This part closes the front of a spring can that helps a robot lift its arm, and the springs push against it with up to 37 kN. Measure from the can's mouth face, positive outward.

- Can: bore 284 mm for the first 18 mm, then 280 mm; twelve M8 threads on a 300 mm circle.
- Three nested springs, outside diameters 268, 204 and 152 mm. Their ends stand at -6, +2 and +10 mm. Each must be kept central. Even at their longest in the can they push with 14 kN together, 116 mm short of their free length.
- A guide tube on the axis, with a 60 mm seat between its shoulder at -10 and a circlip at +40. It takes 850 N sideways, 260 mm inside the mouth.
- The robot's arm passes close by: stay within 164 mm radius up to +14, narrowing to 160 at +24. Near the axis there is room to +45.

The hall is dry. 100 a year.

The cap is a thick disc with three stepped seats and a hub, a shape that sand casting gives almost finished. Ductile iron suits the pulsing load.

The seats are steps at -6, +2 and +10 mm, each wall 1.5 mm clear of its spring at the floor and slightly drafted. The disc is thinnest behind the inner spring, at 20 mm. Taking the whole disc as that thin, I estimate 36 MPa of bending from the 37 kN.

A 16 mm deep spigot, 0.12 mm under the can's bore, centres it. The twelve screws carry 3.1 kN each, and their heads are sunk 9 mm into the 24 mm rim. The rim's outer edge is bevelled from 163 to 159 mm radius, to let the arm pass.

The hub runs from -10 to +40 mm, so the guide tube is held over 50 mm against side load. It is bored to 60 mm and faced at both ends for the tube's shoulder and circlip.

One hazard stands: the springs never go slack, and a bare cap wouldn't say so. Whoever takes out the twelve screws frees at least 14 kN, which throws the cap off. So a warning label of 80 x 40 mm is stuck on the outer face after painting, between hub and screws, where the flat is 86 mm wide: spring-loaded, open only in a press. The press must follow the cap out for 116 mm before the springs are slack.

CAD program (CadQuery, mm):

```python
"""Balancer cap."""

from math import radians, tan
import cadquery as cq

SLIP = 0.06
CLEARANCE = {3: 3.4, 4: 4.5, 5: 5.5, 6: 6.6, 8: 9, 10: 11, 12: 13.5, 16: 17.5, 20: 22}
HEAD = {3: 5.5, 4: 7, 5: 8.5, 6: 10, 8: 13, 10: 16, 12: 18, 16: 24, 20: 30}  # ISO 4762
LEAD_ANGLE = 30
LEAD = 1
CAN_BORE_R = 140
CAP_R = 163
CAP_THICK = 30
CAP_RIM = 24
CAP_SPIGOT = 16
CAP_SEAT = 6
SPRING_STEP = 8
OUTER_SPRING, MIDDLE_SPRING, INNER_SPRING = (268, 28, 8), (204, 22, 10.5), (152, 17, 14)  # outside, wire, active coils; ends closed and ground, the middle one wound left-handed
CAN_MOUTH = 2 * CAN_BORE_R + 4
CAP_HUB = (-10, CAP_THICK + 10)
CAP_PARTING = 14
GUIDE_SEAT = 60

spigot = (CAN_MOUTH - 2 * SLIP) / 2
mouth_r = GUIDE_SEAT / 2 + LEAD * tan(radians(LEAD_ANGLE))
floors = [(spring[0] / 2, k * SPRING_STEP - CAP_SEAT)
          for k, spring in ((2, INNER_SPRING), (1, MIDDLE_SPRING), (0, OUTER_SPRING))]
pockets = [corner for (r, floor), (_, mouth) in zip(floors, floors[1:] + [(0, -CAP_SPIGOT)])
           for corner in ((r + 1.5, floor), (r + 2, mouth))]

# The rim is bevelled, so that the robot's arm can pass.
profile = [
    (GUIDE_SEAT / 2, CAP_HUB[0] + LEAD), (mouth_r, CAP_HUB[0]), (43, CAP_HUB[0]), (44, floors[0][1]),
    *pockets,
    (spigot, -CAP_SPIGOT), (spigot, 0), (CAP_R - 0.5, 0), (CAP_R, CAP_PARTING), (CAP_R - 4, CAP_RIM),
    (CAN_BORE_R, CAP_RIM), (CAN_BORE_R - 8, CAP_THICK), (42, CAP_THICK), (40, CAP_HUB[1]),
    (mouth_r, CAP_HUB[1]), (GUIDE_SEAT / 2, CAP_HUB[1] - LEAD),
]

# After painting, a warning label of 80 x 40 is stuck on the outer face, between hub and screws: spring-loaded, open only in a press
cap = (
    cq.Workplane("XZ")
    .polyline(profile).close()
    .revolve(360, (0, 0), (0, 1))
    .edges("%CIRCLE").filter(lambda e: abs(e.radius() - 44) < 0.01).fillet(5)
    .edges("%CIRCLE").filter(lambda e: abs(e.radius() - 42) < 0.01).fillet(4)
    .copyWorkplane(cq.Workplane("XY", origin=(0, 0, CAP_RIM)))
    .polarArray(300 / 2, 15, 360, 12)
    .cboreHole(CLEARANCE[8], HEAD[8] + 2, 9)
)

result = cap
```
